Each motor pod on our drone has a position lamp on its circuit board, facing down. Please design the window that lets the light out through the pod's plastic cover.

The cover's floor is 1.6 mm thick and has a 24 mm round hole. Take the floor's inside face as the datum and the hole's centre as the axis. The lamp is about 32 mm above that face. Air vents begin 18.3 mm from the axis and must stay open. Leads hang as low as 2 mm above the face, and outside the window may stand at most 1 mm proud. It must not fall out in flight, under vibration from rotors at up to 85 Hz. Expect daylight, dust and fair weather. Quantity: 30,000 a year.

The window must pass light, fill a 24 mm hole and be unable to drop through it. I mould it in clear polycarbonate as a shallow cup with a flange on the inside.

The cup is 23.6 mm across, which leaves 0.2 mm all round. It passes the 1.6 mm floor and stands 0.6 mm proud, with a rounded edge. The flange is 29 mm across, so it overlaps the hole's edge by 2.5 mm for the glue and ends well short of the vents. At 1.2 mm thick it also stays under the leads.

The window itself is 1.4 mm thick and the cup's side about the same, so the part cools evenly. The gate is on the flange, where its mark is hidden behind the cover.

The model, in OpenSCAD:

```openscad
// Lamp lens. A shallow clear cup; its flange lies on z = 0.

$fn = 96;

CAP_WALL = 1.6;
LENS_D = 24;
LENS_FLANGE_D = 29;
LENS_FLANGE_T = 1.2;

ARC_STEPS = 16;

function unit(v) = v / norm(v);
function xy(c) = [c[0], c[1]];

// The points of an arc that rounds corner p, between its neighbours a and b.
function rounded(a, p, b, radius) =
    let (
        u = unit(a - p),
        v = unit(b - p),
        half = acos(u * v) / 2,
        centre = p + unit(u + v) * radius / sin(half),
        first = p + u * radius / tan(half) - centre,
        start = atan2(first[1], first[0]),
        sweep = -sign(cross(u, v)) * (180 - 2 * half)
    )
    [for (i = [0 : ARC_STEPS])
        centre + radius * [cos(start + sweep * i / ARC_STEPS), sin(start + sweep * i / ARC_STEPS)]];

// A polygon through corners [x, y], each rounded if it is given as [x, y, radius].
module outline(corners) {
    n = len(corners);
    polygon([
        for (i = [0 : n - 1])
            let (c = corners[i])
            each len(c) == 3
                ? rounded(xy(corners[(i + n - 1) % n]), xy(c), xy(corners[(i + 1) % n]), c[2])
                : [c]
    ]);
}

// Revolves a profile of [radius, z] corners about z.
module spin(corners) {
    rotate_extrude() outline(corners);
}

r = LENS_D / 2 - 0.2;

spin([
    [0, -CAP_WALL - 0.6],
    [r - 0.1, -CAP_WALL - 0.6, 0.8],
    [r, 0],
    [LENS_FLANGE_D / 2, 0],
    [LENS_FLANGE_D / 2, LENS_FLANGE_T],
    [r - 1.3, LENS_FLANGE_T],
    [r - 1.5, -0.8, 0.5],
    [0, -0.8]
]);
```
